The tank of a spraying drone drains through a screw cap at its bottom. Users take this cap off to clean the strainer, and put it back by hand. Design the seal between cap and neck.

- The neck's end is flat, 55 mm outside and 46 mm in bore. It is moulded, not machined.
- The cap has a round recess for the seal, 55 mm in diameter and 1.5 mm deep.
- Tightened with about 2 N m, the cap leaves 2 mm between the recess's floor and the neck's end.
- A 30 mm strainer stands in the middle of the cap and must stay clear.
- The liquid stands up to 0.3 m high above the seal. It may be any common crop spray, in water.
- The seal must stay in the cap when this is taken off.
- One per aircraft: 400 a year.

The pressure is tiny, 0.3 m of water or 3 kPa, but the neck's moulded face won't be quite flat and the cap is only tightened by hand. That calls for something soft, so I use closed-cell polyethylene foam. It stands up to common sprays and soaks up no liquid.

The ring is 3 mm thick. The closed cap leaves it 2 mm, so it is squeezed by a third and can follow the neck's unevenness. Solid rubber of that thickness would need far more torque.

Its outside is 55.4 mm, 0.4 mm over the recess, so it stays in the cap without glue and can be pulled out when worn. The 46 mm bore matches the neck, which uses the whole sealing face, leaves no edge in the flow and keeps well clear of the strainer.

A plain ring of one thickness is die cut from sheet in one stroke.

CAD program (CadQuery, mm):

```python
"""Outlet seal."""

import cadquery as cq

OUTLET_D = 60
BUTTRESS_H = 2.5
OUTLET_BORE = 46
SEAL_FREE = 3
SEAL_GRIP = 0.4

outside = OUTLET_D - 2 * BUTTRESS_H + SEAL_GRIP

result = (
    cq.Workplane("XY")
    .circle(outside / 2)
    .circle(OUTLET_BORE / 2)
    .extrude(SEAL_FREE)
)
```
